All four wheels of a 0.6 kg floor robot, two driven and two running free, take the same tyre. It has to grip smooth tile and laminate without marking them.

The wheel centres are 13 mm above the floor. The rim is 20 mm across and 9 mm wide, with a low ridge round its middle: 0.4 mm high, sloping away to nothing 2 mm to each side. The free wheels run in pockets 11 mm wide and 29 mm long.

Each driven wheel carries about 1 N, each free one about 2 N. One driven tyre may have to pass 0.8 N to the floor by itself, and the driven pair, fixed 35 mm apart on one axle, scrubs along its treads whenever it swivels to turn the robot. The tyre must not creep off its rim. It is put on by hand, without glue. 800,000 a year.

The axle height sets the outside at 26 mm, and I use the rim's full 9 mm, which leaves 1 mm on each side in the pockets. Passing 0.8 N under a load of 1 N needs a soft, grippy surface, so I choose TPE. It moulds in seconds, which matters at 800,000 a year.

The bore is 19.7 mm, 1.5 % under the rim, so the tyre grips by its own stretch. A shallow groove inside fits over the rim's ridge and stops it walking sideways. Chamfers of 0.3 mm help it on.

The tread is crowned, 1 mm lower at the edges, which lets each tyre twist more easily on the floor in turns. The slip between the two driven wheels stays, since they share an axle. Each side has 28 cross grooves, 1 mm wide and up to 1.2 mm deep, to take up grit. They stop 1 mm short of the middle, so a smooth band 2 mm wide rolls quietly. The mould parts on the crown.

CAD program (CadQuery, mm):

```python
"""Tyre. The bore is drawn free; the tread is drawn at its fitted size."""

import cadquery as cq

LEAD_IN = 0.3
TYRE_STRETCH = 0.015
WHEEL_D = 26
WHEEL_W = 9
RIM_D = 20
BEAD = 0.4
TREADS = 28

half, seat_r, shoulder_r = WHEEL_W / 2, RIM_D / 2 * (1 - TYRE_STRETCH), WHEEL_D / 2 - 1
upper = [(seat_r + LEAD_IN, half), (seat_r, half - LEAD_IN), (seat_r, 2)]
tyre = (
    cq.Workplane("XZ")
    .moveTo(shoulder_r, -half)
    .threePointArc((WHEEL_D / 2, 0), (shoulder_r, half))
    .polyline([*upper, (seat_r + BEAD, 0), *[(r, -z) for r, z in upper[::-1]]], includeCurrent=True)
    .close()
    .revolve(360, (0, 0), (0, 1))
)
for z in (half / 2 + 1, -half / 2 - 1):
    tyre = tyre.cut(
        cq.Workplane("XY", origin=(0, 0, z))
        .polarArray(WHEEL_D / 2, 0, 360, TREADS)
        .box(2.4, 1, half)
    )

result = tyre
```
